The landing leg of a multicopter, an upright carbon tube of 12 mm, hangs from the flat underside of an arm junction, which offers four M2.5 threads on a 14 mm square round the leg's axis. We need 240 a year of the fitting that joins them. A landing at 1 m/s with cargo sends about 340 N up the leg, and a drifting one adds side load; in the air the fitting only carries leg and skid. Folded propeller blades pass on the inboard side, so anything that sticks out far belongs outboard. A dealer must be able to change the leg with a hex key.

The leg's push should not go through a clamp, so the 12 mm bore runs right through and the tube butts against the junction itself. The fitting then only has to keep the leg upright and stop it falling out.

It is 17 mm high. A 20 mm square flange, 3 mm thick, takes the four screws, and below it a round barrel with a 1.5 mm wall grips the tube. One slit, 1 mm wide, and one M2.5 screw close it; the ear for that screw points outboard, clear of the blades, and a hex key reaches it from the side. The slit opens at the lower end, so the flange stays whole.

I mill it from 6061-T6: loads are modest and 240 a year don't repay a casting tool. A small lug beside the flange has two 2 mm holes, which stay empty.

The model, in build123d:

```python
"""Leg socket."""

import math
from collections import namedtuple
from functools import cache
from build123d import *

LEG_D = 12
PITCH = {2: 0.4, 2.5: 0.45, 3: 0.5, 4: 0.7}  # metric coarse threads
CLEAR = {2: 2.4, 2.2: 2.5, 2.5: 2.9, 2.9: 3.2, 3: 3.4}
LEAD_IN = 0.4
EAR_HALF = 4
EAR_R = 3
SLIT = 1
SAW_R = 12.5
SMALL_R, SMALL_EAR_HOLE, SMALL_EAR_R, SMALL_SAW_OUT = 7.5, 10.5, 3, 17.5
LEG_FLANGE, LEG_FLANGE_T, LEG_SCREWS, LEG_SOCKET_H, LEG_SAW_IN = 20, 3, 7, 17, 3.5
LEG_LUG, LEG_LUG_H, LEG_LUG_HOLES = ((-7, 2), (11.5, 16)), 6, (2, 3, 5)  # a lug toward y, with two empty holes: diameter, depth and spacing
Y = Vector(0, 1, 0)
Z = Vector(0, 0, 1)
ON_FLOOR = (Align.CENTER, Align.CENTER, Align.MIN)
Bore = namedtuple("Bore", "at along d depth thread reamed", defaults=(0, False))  # thread: its length, at the major diameter


def drill(bores):
    """Cuts holes into the part that is being built. Past its thread, a tapped hole has the core size; a reamed one has a lead-in."""
    for b in bores:
        with Locations(Plane(b.at, z_dir=b.along)):
            Cylinder(b.d / 2, b.thread or b.depth, align=ON_FLOOR, mode=Mode.SUBTRACT)
            if 0 < b.thread < b.depth:
                Cylinder((b.d - PITCH[b.d]) / 2, b.depth, align=ON_FLOOR, mode=Mode.SUBTRACT)
            if b.reamed:
                Cone(b.d / 2 + LEAD_IN, b.d / 2, LEAD_IN, align=ON_FLOOR, mode=Mode.SUBTRACT)


def tube_seat(mouth, along, d, depth):
    """A flat-bottomed bore with a lead-in."""
    with Locations(Plane(mouth, z_dir=along)):
        Cylinder(d / 2, depth, align=ON_FLOOR, mode=Mode.SUBTRACT)
        Cone(d / 2 + LEAD_IN, d / 2, LEAD_IN, align=ON_FLOOR, mode=Mode.SUBTRACT)


def block(xs, ys, zs, mode=Mode.ADD):
    with Locations(tuple(sum(v) / 2 for v in (xs, ys, zs))):
        Box(*(abs(v[1] - v[0]) for v in (xs, ys, zs)), mode=mode)


def outline(points, radius=0):
    """A polygon with rounded corners."""
    turn = sum(a[0] * b[1] - a[1] * b[0] for a, b in zip(points, [*points[1:], points[0]]))
    with BuildSketch(mode=Mode.PRIVATE) as shape:
        Polygon(*(points if turn > 0 else points[::-1]), align=None)
        if radius:
            fillet(shape.vertices(), radius)
    return shape.sketch


def between(xs, ys):
    return outline([(xs[0], ys[0]), (xs[1], ys[0]), (xs[1], ys[1]), (xs[0], ys[1])])


def hollow_corners(builder):
    """The inside corners of a sketch, where a cutter leaves its radius."""
    return [v for v in builder.vertices() if sum(builder.face().is_inside(Vector(v) + Vector(p)) for p in circle_of(0.1, 24, 5)) > 13]


def flip_y(points):
    return [(a, -b) for a, b in points]


def whole(half):
    """An outline that is symmetric about the first axis, from its one half."""
    return half + flip_y([p for p in half if p[1]])[::-1]


def corners(a, b):
    return [(i * a, j * b) for i in (-1, 1) for j in (-1, 1)]


def circle_of(d, count, start=0):
    return [(d / 2 * math.cos(a), d / 2 * math.sin(a)) for a in (math.radians(start + 360 * k / count) for k in range(count))]


def flat_on(radius, wide):
    """A flat that stands on a circle toward x, and runs back into it along two tangents."""
    turn = 2 * math.atan(wide / 2 / radius)
    return outline(whole([(0, 0), (radius * math.cos(turn), radius * math.sin(turn)), (radius, wide / 2)]))


def clamp_section(radius, out, sides=(1,), flat=0):
    """Across a tube clamp: the round socket, its flats above and below, and its ears."""
    with BuildSketch(mode=Mode.PRIVATE) as section:
        Circle(radius)
        if flat:
            add([Rot(0, 0, turn) * flat_on(radius, flat) for turn in (-90, 90)])
        with Locations(*[(s * out / 2, 0) for s in sides]):
            Rectangle(out, 2 * EAR_HALF)
        fillet(hollow_corners(section), EAR_R)
    return section.sketch


@cache
def leg_clamp(length, rib, saw_in):
    """A slit 12 mm clamp along z, its mouth at z = 0 and its ear toward x."""
    tip, hole_z = SMALL_EAR_HOLE + SMALL_EAR_R, -SMALL_EAR_R
    with BuildPart() as clamp:
        extrude(clamp_section(SMALL_R, tip), amount=-length)
        with BuildSketch(Plane.XZ) as side:
            add(outline([(-SMALL_R - 1, 0), (SMALL_EAR_HOLE, 0), (SMALL_EAR_HOLE, hole_z), (rib, hole_z), (rib, -length), (-SMALL_R - 1, -length)]))
            with Locations((SMALL_EAR_HOLE, hole_z)):
                Circle(SMALL_EAR_R)
            fillet(hollow_corners(side), EAR_R)
        extrude(amount=SMALL_R + 1, both=True, mode=Mode.INTERSECT)
        with BuildSketch(Plane.XZ):
            SlotCenterPoint((SMALL_SAW_OUT, 0), (SMALL_SAW_OUT, saw_in), 2 * SAW_R)
        extrude(amount=SLIT / 2, both=True, mode=Mode.SUBTRACT)
        drill(leg_clamp_holes(Pos()))
    return clamp.part


def leg_clamp_holes(mouth):
    at, along = lambda y: (mouth * Pos(SMALL_EAR_HOLE, y, -SMALL_EAR_R)).position, -Plane(mouth).y_dir
    return [Bore(at(EAR_HALF), along, CLEAR[2.5], EAR_HALF), Bore(at(0), along, 2.5, EAR_HALF, EAR_HALF)]


LEG_MOUTH = Pos(0, 0, -LEG_SOCKET_H) * Rot(180, 0, 0)


def leg_socket_holes():
    return [Bore((x, y, -LEG_FLANGE_T), Z, CLEAR[2.5], LEG_FLANGE_T) for x, y in corners(LEG_SCREWS, LEG_SCREWS)]


def leg_lug_holes():
    (xs, ys), (d, depth, apart) = LEG_LUG, LEG_LUG_HOLES
    return [Bore((sum(xs) / 2 + s * apart / 2, ys[1], -LEG_LUG_H / 2), -Y, d, depth) for s in (-1, 1)]


with BuildPart() as part:
    with BuildSketch() as flange:
        RectangleRounded(LEG_FLANGE, LEG_FLANGE, LEG_FLANGE / 2 - LEG_SCREWS)
        add(between(LEG_LUG[0], (0, LEG_LUG[1][1])))
        fillet(hollow_corners(flange), EAR_R)
    extrude(amount=-LEG_FLANGE_T)
    block(*LEG_LUG, (0, -LEG_LUG_H))
    add(LEG_MOUTH * leg_clamp(LEG_SOCKET_H - LEG_FLANGE_T, LEG_FLANGE / 2, LEG_SAW_IN))
    tube_seat(LEG_MOUTH.position, Z, LEG_D, LEG_SOCKET_H)
    drill([*leg_socket_holes(), *leg_lug_holes()])

result = part.part
```
